- Fastens straps and small housings to the loop-faced cloth of a pair of therapy gloves, and peels off by hand.
- One piece should serve all five places, 25,000 a year in total.
- Three are sewn near the ends of straps 20.5, 24 and 25 mm wide. The corners of these ends are rounded to 6, 11 and 6 mm. The end of the 20.5 mm strap is cut 21.5° off square.
- One is glued under an oval hose box of 52 x 40 mm. From the box's centre, screw recesses 4.8 mm wide lie at (-11.8, -12.8) and (16.5, 6.5) mm and must stay open.
- One is glued under a sensor module 46 mm long, 35 mm wide at one end and 23 mm at the other. From the module's centre, with x toward the narrow end, screw recesses 4.8 mm wide lie at (-15.4, -9) and (15.4, 0) mm and must stay open too.
- Opened and closed with every patient, close to bare skin.

The narrowest strap sets the width. On 20.5 mm, a 20 mm patch would leave only about 0.2 mm of strap at each side. Sewing can stray by 1 mm, so hooks would stick out there and scratch the skin. So the patch is 18 mm wide, which leaves about 1.2 mm. The length is 26 mm, which gives about 4.6 cm² of hold at that width. Placed 1 mm off the box's centre, the patch also passes between the two screw recesses. Under the module, centred at (-6, 3) mm, a 20 mm patch would cover 0.4 mm of one recess; this one clears it by 0.6 mm.

The straps' rounded ends need care too. On the 25 mm strap the patch is now set 2.4 mm off the middle and 0.5 mm from the end, where the hooks of one corner stick out by about 0.1 mm, and by 1 mm more if the sewing strays. Each patch must be sewn on its strap's middle line. Measured along that line, it must stop 2 mm short of the end on the 25 mm strap, 5 mm short on the 24 mm strap with its rounder corners, and 7 mm short on the 20.5 mm strap, where the slanted end cuts in at one side. The designer of the 25 mm strap is asked to move its patch 2.4 mm to the middle and 1.5 mm back from the end; the other two are already set so.

The strap that the 20.5 mm one closes on is only 15 to 18 mm wide under the patch, so up to 1.3 mm of hooks would lie bare toward the palm at its sides. Its designer is asked to make it 20.5 mm wide there too.

It is hook tape about 1 mm thick, cut from the roll on a steel-rule die. One outline for all five places means one die and one bin of spares in the workshop.

The corners are rounded to 3 mm. A square corner is where a patch starts to lift when the strap is peeled again and again, and it would be sharp against a hand. The outline has no holes or tabs, so it can be sewn round its edge or glued over its whole face.

CAD program (CadQuery, mm):

```python
"""Hook patch."""

import cadquery as cq

PATCH = (26, 18, 1)  # leaves 1.2 at each side of the narrowest strap

length, width, thick = PATCH

result = (
    cq.Workplane("XY")
    .box(length, width, thick, centered=(True, True, False))
    .edges("|Z")
    .fillet(3)
)
```
